- Front and roof of a router's control cabinet, which stands in a dusty hall; 30 a year.
- Datum: floor, front face, centreline. Side sheets 646 mm apart set the profile: upright from 80 to 1,310, then leaning back 80 by a height of 1,800, then level to 660 behind the front.
- Four doors, 620 wide, close against it. Three span heights of 92 to 878, 882 to 1,142 and 1,162 to 1,302. The fourth spans 10 to 490 up the slope.
- Their hinges are on the left side sheet. On all but the third, a lock cam reaches 293 right and must grip behind the front.
- The third door hides a keyboard, in a box 578 wide and 110 high fixed behind it. An M4 magnet catch holds it, 296 right at 1,232.

Dust gets in at seams, so front, slope and roof are one sheet of 2 mm DC01, laser-cut and bent twice. It is 646 mm wide, fits between the side sheets and is powder-coated after welding.

Each opening is 25 mm smaller than its door on every side. The doors then close against a frame, and the openings come out 570 mm wide. Their edges lie 285 mm from the centreline, so the cams grip 8 mm behind them.

This leaves 38 mm strips at the sides and about 54 mm between the two lowest openings, which keep the sheet stiff. The keyboard opening is 90 mm high and lies within its box, so the box can be welded on all round. A 4.5 mm hole in the right strip takes the magnet's screw.

The model, in CadQuery:

```python
"""Cabinet front."""

import cadquery as cq

RIGHT = (1, 0, 0)
FRONT = (0, -1, 0)
CLEAR = {3: 3.4, 4: 4.5, 5: 5.5, 6: 6.6, 8: 9, 10: 11, 12: 13.5, 16: 17.5, 24: 26}
SHEET = 2
CABINET_W, CABINET_D, CABINET_H, CABINET_KNEE, CABINET_SLANT = 650, 660, 1800, 1310, 80
PLINTH = (40, 80, 3)
DOOR_W = 620
DOOR_LAP = 25
LOWER_DOOR, UPPER_DOOR, KEYBOARD_DOOR = (485, 785), (1012, 260), (1232, 140)  # middle and height
SCREEN_DOOR = (250, 480)  # up the slant from the knee
MAGNET_X = 296


def window(plane, middle, width, height, depth, radius=3):
    opening = cq.Sketch().rect(width, height).vertices().fillet(radius)
    place = cq.Plane(plane.toWorldCoords((0, middle, SHEET)), plane.xDir, plane.zDir)
    return cq.Workplane(place).placeSketch(opening).extrude(-depth)


def fold(points, length, thickness=SHEET):
    """Bent sheet: points are the corners of its outside, turning left."""
    outer = [cq.Vector(*p) for p in points]
    normals = [cq.Vector(0, 0, 1).cross(b - a).normalized() for a, b in zip(outer, outer[1:])]
    inner = [
        p + (m + n) * (thickness / (1 + m.dot(n)))
        for p, m, n in zip(outer, normals[:1] + normals, normals + normals[-1:])
    ]
    sheet = (
        cq.Workplane("YZ", origin=(-length / 2, 0, 0))
        .polyline([(p.x, p.y) for p in outer + inner[::-1]])
        .close()
        .extrude(length)
    )
    for corners, radius in ((outer, 2 * thickness), (inner, thickness)):
        bends = [
            sheet.edges(cq.selectors.NearestToPointSelector((0, p.x, p.y))).val()
            for p in corners[1:-1]
        ]
        sheet = sheet.newObject(bends).fillet(radius)
    return sheet


UPRIGHT = cq.Plane((0, 0, 0), RIGHT, FRONT)
SLANT = cq.Plane((0, 0, CABINET_KNEE), RIGHT, (0, CABINET_KNEE - CABINET_H, CABINET_SLANT))
DOORS = {
    "Lower door": (UPRIGHT, *LOWER_DOOR),
    "Upper door": (UPRIGHT, *UPPER_DOOR),
    "Keyboard door": (UPRIGHT, *KEYBOARD_DOOR),
    "Screen door": (SLANT, *SCREEN_DOOR),
}

front = fold(
    [(CABINET_D, CABINET_H), (CABINET_SLANT, CABINET_H), (0, CABINET_KNEE), (0, PLINTH[1])],
    CABINET_W - 2 * SHEET,
)
for plane, middle, height in DOORS.values():
    front = front.cut(window(plane, middle, DOOR_W - 2 * DOOR_LAP, height - 2 * DOOR_LAP, 3 * SHEET))
front = front.cut(
    cq.Workplane("XZ")
    .center(MAGNET_X, KEYBOARD_DOOR[0])
    .circle(CLEAR[4] / 2)
    .extrude(-SHEET)
)

result = front
```
